Inside a rover's body, a lever on each suspension pivot works a levelling link and also stops the swing. The pivot shaft is 30 mm in diameter, with two 8 mm keys, one above and one below, 19.5 mm long and standing 3 mm out of it. The link's ball joint is held by an M8 screw parallel to the shaft, 80 mm above its axis. Two rubber bushes, 28 mm across and 22 long, stand 70 mm from the axis, 41.8° either side of upright, and the lever must meet them after 20° of swing. On a bush the shaft brings up to 330 Nm. The need is four a year.

The bushes settle the arm's width. At 20° of swing a bush's centre is 21.8° from the arm, so it lies 70 × sin 21.8° = 26 mm from the arm's centreline. Less the bush's 14 mm radius, that leaves 12 mm: the arm is 24 mm wide with straight sides.

It meets the bush 65 mm from the axis, with 330 / 0.065 = 5.1 kN. Where the arm leaves the hub's fillets, 38 mm lower, the stress in a 20 × 24 mm section is 100 MPa. The keys press harder: 330 / 0.015 / 2 = 11 kN each over 3 × 19.5 mm, or 188 MPa. Hence 7075-T6.

The outline is water-jet cut from 20 mm plate, because a laser's heat can leave fine cracks in the edge of 7075, where the arm's bending stress is highest. The hole is bored to 30.05 mm, and both keyways are broached right through. The hub's 25 mm radius leaves 6.7 mm behind the lower keyway. The M8 thread uses the full thickness.

The part in build123d (millimetres):

```python
"""Crank."""

from collections import namedtuple
from build123d import *

PIVOT_BEARING = (30, 55, 13)
CRANK_T = 20
CRANK_R = 80
CRANK_W = 24
KEY = 8
DOWN = (0, 0, -1)
PITCH = {3: 0.5, 4: 0.7, 5: 0.8, 6: 1, 8: 1.25}
LOW = (Align.CENTER, Align.CENTER, Align.MIN)
Drilling = namedtuple("Drilling", "at along d depth through tap tap_depth sink ream", defaults=(0, 0, 0, 0))


def tapped(m, points, along, depth, through=False):
    """A blind thread is drilled three pitches deeper."""
    return [Drilling(p, along, round(m - PITCH[m], 1), depth + 3 * PITCH[m] * (not through), through, m, depth) for p in points]


def drill(*groups):
    """Cuts the holes of these lists from the part that is being built."""
    cutters = []
    for h in sum(groups, []):
        r = (h.tap or h.ream or h.d) / 2
        side = [(h.sink / 2, 0), (r, h.sink / 2 - r)] if h.sink else [(r, 0)]
        if h.through:
            side += [(r, h.depth), (0, h.depth)]
        else:
            side += [(r, h.tap_depth), (h.d / 2, h.tap_depth)] * bool(h.tap or h.ream) + [(h.d / 2, h.depth), (0, h.depth + 0.3 * h.d)]
        section = Face(Wire.make_polygon([(x, 0, z) for x, z in [(0, 0), *side]]))
        cutters.append(Solid.revolve(section, 360, Axis.Z).moved(Location(Plane(h.at, z_dir=h.along))))
    add(cutters, mode=Mode.SUBTRACT)


def block(x0, x1, y0, y1, z0, z1, mode=Mode.ADD):
    with Locations(((x0 + x1) / 2, (y0 + y1) / 2, z0)):
        Box(x1 - x0, y1 - y0, z1 - z0, align=LOW, mode=mode)


def both(v):
    return -v, v


PIVOT_R = PIVOT_BEARING[0] / 2
CRANK_BORE, KEYWAY_TOP = PIVOT_BEARING[0] + 0.05, PIVOT_R + 3.3
CRANK_HOLES = tapped(8, [(0, CRANK_R, CRANK_T)], DOWN, CRANK_T, True)

with BuildPart() as part:
    with BuildSketch() as outline:
        Circle(25)
        with Locations((0, CRANK_R / 2)):
            SlotCenterToCenter(CRANK_R, CRANK_W, rotation=90)
        fillet([v for v in outline.vertices() if 0 < v.Y < CRANK_R / 2], 10)
        Circle(CRANK_BORE / 2, mode=Mode.SUBTRACT)
    extrude(amount=CRANK_T)
    block(*both(KEY / 2), *both(KEYWAY_TOP), 0, CRANK_T, Mode.SUBTRACT)
    drill(CRANK_HOLES)

result = part.part
```
